- Joins a gas feed, an electric valve and a jet nozzle, and bolts them to a mount. Sixteen a year.
- Datum: the mount's face, z = 0, and the jet's axis.
- Valve: enters from below with an M12 × 1 thread, 10 mm long, then a 7 mm sealing nose up to z = 23. Gas reaches it from the side at z = 17. Its coil hangs in the mount's 22 mm bore.
- Nozzle: M8 × 1 stud, 8 mm long, in the far end.
- Mount: two M4 threads at (12, 12) and (−12, −12) mm.
- Feed: M10 × 1 fitting with a stud 8 mm long, from −x, its seat 21 mm from the axis. Two more such ports, on +x and −y, for a gauge or another feed.
- Nitrogen at up to 12 bar; the jet pushes with 4 N.

All the functions sit on one axis, so the body is a short block with a bore right through. A 7 mm reamed bore seals the valve's nose, and it is also the core size for the nozzle's M8 × 1 thread. One bore keeps valve and jet in line.

The outline is an octagon, 42 mm across flats and 32 mm high: 23 mm for the valve and 9 mm for the nozzle's thread. The flats give each M10 × 1 port a square sealing face. A 4 mm drilling leads from each port to the bore at z = 17, where the valve takes its gas.

The two M4 screws pass the full height on one diagonal. Between a screw hole and the nearest port 4.7 mm of metal remain, ample for 12 bar.

Aluminium 6061 is light and easy to tap. Sixteen a year are milled from both ends, then drilled and tapped from three sides.

The model, in CadQuery:

```python
"""Thruster body."""

from math import cos, radians, tan
import cadquery as cq

THRUSTER_AF, THRUSTER_H, PORT_Z, THRUSTER_SCREW = 42, 32, 17, 12
PORT_STUD = 8
VALVE_STUD = 10
VALVE_NOSE_D = 7
NOZZLE_THREAD = 8
CLEARANCE = {4: 4.5}
POINT = tan(radians(31))  # a 118 degree drill's point, for each mm of radius

THRUSTER_SCREWS = [(side * THRUSTER_SCREW, side * THRUSTER_SCREW) for side in (-1, 1)]
PORT_WAYS = 180, 0, 270  # inlet, and two spare ports with plugs

# M12x1 for the valve, its reamed nose bore, and the M8x1 outlet
valve_tap, valve_drill = VALVE_STUD + 1.5, PORT_Z + 1.5
nose_r = VALVE_NOSE_D / 2
outlet_z = THRUSTER_H - NOZZLE_THREAD - 1  # into the reamed bore
bore = (
    cq.Workplane("XZ")
    .polyline([
        (0, 0),
        (6, 0),
        (6, valve_tap),
        (5.5, valve_tap),
        (5.5, valve_drill),
        (nose_r, valve_drill + POINT * (5.5 - nose_r)),
        (nose_r, outlet_z),
        (4, outlet_z),
        (4, THRUSTER_H),
        (0, THRUSTER_H),
    ])
    .close()
    .revolve(360, (0, 0), (0, 1))
)

# M10x1 port, with a 4 mm drilling on into the valve's bore
face = THRUSTER_AF / 2
port_tap = face - (PORT_STUD + 1.5)
port_drill = port_tap - 1.7
port = (
    cq.Workplane("XZ", origin=(0, 0, PORT_Z))
    .polyline([
        (face, 0),
        (face, 5),
        (port_tap, 5),
        (port_tap, 4.5),
        (port_drill, 4.5),
        (port_drill - POINT * (4.5 - 2), 2),
        (4, 2),
        (4, 0),
    ])
    .close()
    .revolve(360, (0, 0), (1, 0))
)

part = (
    cq.Workplane("XY")
    .polygon(8, THRUSTER_AF / cos(radians(22.5)))
    .extrude(THRUSTER_H)
    .rotate((0, 0, 0), (0, 0, 1), 22.5)
)
screw_holes = (
    cq.Workplane("XY")
    .pushPoints(THRUSTER_SCREWS)
    .circle(CLEARANCE[4] / 2)
    .extrude(THRUSTER_H)
)
part = part.cut(screw_holes).cut(bore)
for way in PORT_WAYS:
    part = part.cut(port.rotate((0, 0, 0), (0, 0, 1), way))

result = part
```
